- A hook on a cabinet's side that holds a robot's hand-held pendant between uses.
- Datum: the panel's outer face and the line of its two holes, 5.5 mm across and 80 mm apart. The panel is 1.5 mm thick; M5 screws come from inside.
- Pendant: 1.2 kg. Its back has a slot 164 mm wide, 16 mm high and 48.5 mm deep, whose upper face rests on the hook 22 mm below the hole line. Above the slot the pendant's back stands 8 mm off the panel, which is the room for the hook's back, its nuts and the screws' ends.
- At the slot's far end a groove, 13 mm high and 5 mm thick, rises for a retaining lip.
- It must lift off with one hand and stay on when the cabinet is bumped.
- Load: 100 N down at the outer end, for someone leaning on it.
- Volume: 200 a year.

The pendant's slot calls for a shelf with a raised front edge, and one folded strip gives both. It is 2 mm steel sheet, laser-cut, folded twice and powder coated so that it does not scratch the pendant.

The shelf is 48 mm deep to suit the slot. The lip is 14 mm high, so the pendant lifts 12 mm to come free, and a bump will not throw it off. A width of 110 mm leaves 27 mm each side in the slot, so the user need not aim.

The lip's two upper corners stand 48 mm out from the cabinet where people reach and lean, and square corners in 2 mm sheet could cut or bruise there. So they are rounded to 5 mm in the laser-cut blank, which leaves the lip at full height over 100 mm of its width, and all cut edges are deburred before coating.

The back is 34 mm high, with clinch nuts 24 mm above the shelf's underside. The screws then come from inside and nobody can undo them from outside.

Leaning with 100 N at 46 mm puts 4,600 / (110 × 2² / 6) = 63 MPa in the bend, which mild steel carries.

The model, in build123d:

```python
"""Pendant hanger. The origin is the middle of the shelf's underside, with z up; the panel's outer face is at y = -24, and the hole line at z = 24."""

import math
from typing import NamedTuple
from build123d import *

STOCK = 3
PITCH = {3: 0.5, 4: 0.7, 5: 0.8, 6: 1, 8: 1.25, 10: 1.5, 12: 1.75, 14: 2, 16: 2, 36: 1.5}
WAYS = {"+X": (1, 0, 0), "-X": (-1, 0, 0), "+Y": (0, 1, 0), "-Y": (0, -1, 0), "+Z": (0, 0, 1), "-Z": (0, 0, -1)}


def side(way, x=0, y=0, z=0):
    """The plane through a point that faces that way. Its first axis is x, or y where it faces along x."""
    return Plane((x, y, z), x_dir=(0, 1, 0) if way[1] == "X" else (1, 0, 0), z_dir=WAYS[way])


def polar(radius, angle):
    return radius * math.cos(math.radians(angle)), radius * math.sin(math.radians(angle))


class Holes(NamedTuple):
    """Holes from a plane inward. kind: drill, ream, tap (blind), thread (tapped through), mill, seat (a fit), slot or lead (the chamfer alone)."""
    plane: Plane
    spots: list
    d: float
    depth: float
    kind: str = "drill"
    sink: tuple = None  # counterbore: across, deep
    lead: float = 0  # lead-in chamfer
    cored: float = 0  # the hole that is there before
    over: float = 0  # metal that stands above the plane
    slide: float = 0  # a slot's length between centres


class Facing(NamedTuple):
    """A face that is milled down to a plane: round, a ring, or size x wide. walled: the cutter stays inside it."""
    plane: Plane
    size: float
    wide: float = 0
    hollow: float = 0
    over: float = STOCK
    cutter: float = 50
    walled: bool = False


class Groove(NamedTuple):
    """An arc about a plane's origin, as wide as its end mill; the angles are those of its ends' centres."""
    plane: Plane
    radius: float
    wide: float
    depth: float
    start: float
    end: float


def arc_slot(radius, wide, start, end, mode=Mode.ADD):
    SlotArc(Edge.make_three_point_arc(*[polar(radius, a) for a in (start, (start + end) / 2, end)]), wide, mode=mode)


def tap_drill(d):
    return round(d - PITCH[d] + 0.01, 1)


def machine(*features):
    """Cuts faces and holes into the part that is being built."""
    for f in features:
        if isinstance(f, Facing):
            with BuildSketch(f.plane) as area:
                if f.wide and f.walled:
                    RectangleRounded(f.size, f.wide, f.cutter / 2)
                elif f.wide:
                    Rectangle(f.size, f.wide)
                else:
                    Circle(f.size / 2)
                if f.hollow and f.walled:
                    Circle(f.hollow / 2, mode=Mode.SUBTRACT)
            extrude(area.sketch, amount=f.over + 1, dir=f.plane.z_dir, mode=Mode.SUBTRACT)
            continue
        if isinstance(f, Groove):
            with BuildSketch(f.plane) as track:
                arc_slot(f.radius, f.wide, f.start, f.end)
            extrude(track.sketch, amount=f.depth, dir=-f.plane.z_dir, mode=Mode.SUBTRACT)
            continue
        if f.kind == "slot":
            with BuildSketch(f.plane) as slots:
                with Locations(*f.spots):
                    SlotCenterToCenter(f.slide, f.d)
            extrude(slots.sketch, amount=f.depth, dir=-f.plane.z_dir, mode=Mode.SUBTRACT)
            continue
        r = f.d / 2
        mouth = [(f.sink[0] / 2, f.over), (f.sink[0] / 2, -f.sink[1]), (r, -f.sink[1])] if f.sink else [(r + f.lead, f.over), (r + f.lead, 0), (r, -f.lead)]
        floor = [(tap_drill(f.d) / 2, -f.depth), (tap_drill(f.d) / 2, -f.depth - 2 * PITCH[f.d])] if f.kind == "tap" else []
        outline = list(dict.fromkeys([(0, f.over), *mouth, (r, -f.depth), *floor]))
        tool = Solid.revolve(Face(Wire.make_polygon([(x, 0, z) for x, z in [*outline, (0, outline[-1][1])]])), 360, Axis.Z)
        add([tool.moved(f.plane.location * Pos(u, v)) for u, v in f.spots], mode=Mode.SUBTRACT)


def block(x0, x1, y0, y1, z0, z1, mode=Mode.ADD):
    with Locations(((x0 + x1) / 2, (y0 + y1) / 2, (z0 + z1) / 2)):
        Box(abs(x1 - x0), abs(y1 - y0), abs(z1 - z0), mode=mode)


class Tray(NamedTuple):
    """A sheet on z = 0, wide x high outside, with flanges folded up; the inner radius is one thickness."""
    wide: float
    high: float
    t: float
    flanges: dict  # side: height
    holes: list = ()

    def half(self, way):
        return (self.wide if way[1] == "X" else self.high) / 2

    def flat(self, way):
        return self.half(way) - 2 * self.t * (way in self.flanges)


def fold(tray):
    t = tray.t
    block(-tray.flat("-X"), tray.flat("+X"), -tray.flat("-Y"), tray.flat("+Y"), 0, t)
    for way, height in tray.flanges.items():
        out = Vector(WAYS[way])
        plane = Plane((0, 0, 0), x_dir=out, z_dir=out.cross(Vector(0, 0, 1)))
        with BuildSketch(plane) as section:
            with Locations((tray.flat(way), 2 * t)):
                Circle(2 * t)
                Circle(t, mode=Mode.SUBTRACT)
                Rectangle(2 * t, 2 * t, align=(Align.MIN, Align.MAX), mode=Mode.INTERSECT)
            with Locations((tray.half(way), 2 * t)):
                Rectangle(t, height - 2 * t, align=(Align.MAX, Align.MIN))
        extrude(section.sketch, amount=tray.flat("+Y" if way[1] == "X" else "+X"), both=True)
    machine(*tray.holes)


HANGER_W, HANGER_HALF = 110, 40  # the pendant's slot takes it with 27 mm to spare each side
CLINCH = {3: (4.2, 4.2), 4: (5.4, 7.9), 5: (6.4, 8.7)}  # standoff and nuts: the hole, and across
HANGER_D = 48
LIP_CORNER_R = 5  # people reach and lean here; all cut edges are deburred too
HANGER = Tray(HANGER_W, HANGER_D, 2, {"-Y": 34, "+Y": 14}, [Holes(side("-Y", 0, -HANGER_D / 2, 24), [(-HANGER_HALF, 0), (HANGER_HALF, 0)], CLINCH[5][0], 2)])
tray = HANGER

with BuildPart() as sheet:
    fold(tray)
    fillet(sheet.edges().filter_by(Axis.Y).group_by(Axis.Y)[-1], LIP_CORNER_R)  # the lip's two upper corners

result = sheet.part
```
